- Holds gel and buffer in an electrophoresis unit. Blue light enters from below; users watch from above.
- Datum (mm): x from the middle, y forward from the supply's wall, z from the bench.
- Light plate: x ±59.8, y to 139, top at z 18.5. The tank slides over it from the front.
- Holder: inside x ±110.7, y 9 to 142 at z 54, tapering 1° down to its floor at z 3.
- Gel tray: 120 in x, 125.4 in y, centred at y 75.5. It must not seat crosswise, and needs buffer 11.4 deep above its seat.
- Electrode webs hang from the rim, z 54, at x ±102. They end at z 7.5, 1.8 thick, and need steadying there. Their wires run at z 11, below the tray's seat.
- Buffer: 450 ml at most; tray, gel and webs displace 125 ml.
- Up to 60 °C; detergent, dilute bleach.
- Make 3,000 a year.

The gel needs a shallow bath over a light, with deeper room for a wire on each side. That gives a platform between two wells.

**Platform.** Its tunnel clears the light plate by about 0.5 at top and sides. With a 2.5 wall the tray's seat comes to z 21.5.

**Buffer.** The wells hold 2 x 45 x 126 x 16 = 181 ml. Above them, 11.4 x 27 ml/mm = 308 ml, less 125 ml displaced: about 365 ml in all. A flat floor at the wells' depth would add 125 x 126 x 16 = 252 ml and break the limit.

**Tray stops.** Four stops rise 12 above the platform, about 120.8 apart. The tray's 120 fits between them and its 125.4 doesn't. Ramps 9 high lead it in.

**Web slots.** Pairs of ribs, 10 high with 2.4 between them, steady each web's foot. The ribs' outer ends are sunk in the front and rear walls and stop 0.3 inside the tank's rounded lower edge. Starting 0.5 further out, they would poke 0.2 through it.

**Making.** Bonded sheet would need about nine panels with joints to leak. At 3,000 a year one moulding is better: clear polycarbonate from a polished tool, with 1° of draft on its walls and no undercuts.

CAD program (build123d, mm):

```python
"""Tank. Placed from the datum, but with y negative forward of the supply's wall."""

import math
from functools import cache
from build123d import *

WALL, DRAFT, FINE_DRAFT = 2.5, 1, 0.5
GEL_Y = -75.5
RIM_Z = 54
TANK_Z = 3
PLATFORM_Z = 21.5
TANK_X, TANK_Y, TANK_R, PLATFORM_X = 110.5, (-141.8, -9.2), 5.5, 62.5
STOP_X, STOP_Y, STOP_T, STOP_H, STOP_RAMP = (60.25, 65.25), 58, 2, 12, (9, 3.8)  # they lead the tray in, and refuse it crosswise
WEB_X = 102
SIDES = (-1, 1)


def lean(height, draft=DRAFT):
    return abs(height) * math.tan(math.radians(draft))


def span(half, about=0):
    return about - half, about + half


def inset(pair, by):
    return pair[0] + by, pair[1] - by


def outline(xs, ys, r=0):
    """A rectangle with one corner radius, or with (front, rear) radii."""
    with BuildSketch() as sketch:
        with Locations((sum(xs) / 2, sum(ys) / 2)):
            Rectangle(abs(xs[1] - xs[0]), ys[1] - ys[0])
        for end, radius in zip((0, -1), r if isinstance(r, tuple) else (r, r)):
            if radius:
                fillet(sketch.vertices().group_by(Axis.Y)[end], radius)
    return sketch.sketch


def block(xs, ys, zs, r=0, draft=DRAFT, edge=0):
    """An outline at zs[0], extruded to zs[1]: it narrows by the draft (widens, if negative), and its far edge is rounded."""
    if draft < 0:
        out = lean(zs[1] - zs[0], -draft)
        return block(inset(xs, -out), inset(ys, -out), zs[::-1], r and r + out, -draft)
    with BuildPart() as prism:
        extrude(outline(xs, ys, r), amount=abs(zs[1] - zs[0]), taper=draft)
        if edge:
            fillet(prism.edges().group_by(Axis.Z)[-1], edge)
        if zs[1] < zs[0]:
            mirror(about=Plane.XY, mode=Mode.REPLACE)
    return Pos(0, 0, zs[0]) * prism.part


def both(shape):
    return [shape, shape.mirror(Plane.YZ)]


@cache
def tank_form():
    with BuildPart() as form:
        add(block(span(TANK_X), TANK_Y, (RIM_Z, TANK_Z), TANK_R, edge=4))
        add(block(span(PLATFORM_X - WALL + 0.1), inset(TANK_Y, -5), (PLATFORM_Z - WALL, 0), draft=-DRAFT), mode=Mode.SUBTRACT)
    return form.part


inside, floor = inset(TANK_Y, WALL), TANK_Z + WALL
with BuildPart() as stop:
    add(block(STOP_X, span(STOP_T / 2), (floor, PLATFORM_Z + STOP_H), draft=FINE_DRAFT))
    chamfer(stop.edges().group_by(Axis.Z)[-1].sort_by(Axis.X)[0], *STOP_RAMP, reference=stop.faces().sort_by(Axis.X)[0])
with BuildPart() as room:
    add(block(span(TANK_X - WALL), inside, (RIM_Z, floor), TANK_R - WALL, edge=1.5))
    add(block(span(PLATFORM_X + lean(PLATFORM_Z)), inset(TANK_Y, -5), (0, PLATFORM_Z), edge=1), mode=Mode.SUBTRACT)
    with Locations(*[(0, GEL_Y + s * STOP_Y) for s in SIDES]):
        add(both(stop.part), mode=Mode.SUBTRACT)
with BuildPart() as tank:
    add(tank_form())
    add(room.part, mode=Mode.SUBTRACT)
    for wall, way in zip(inside, (1, -1)):
        ys = sorted((wall - 0.5 * way, wall + 3.5 * way))  # rooted in the wall, but inside its rounded lower edge
        for s in SIDES:  # a slot for the electrode's web
            add(both(block(span(0.8, WEB_X + 2 * s), ys, (floor - 1, floor + 10), draft=FINE_DRAFT)))

result = tank.part
```
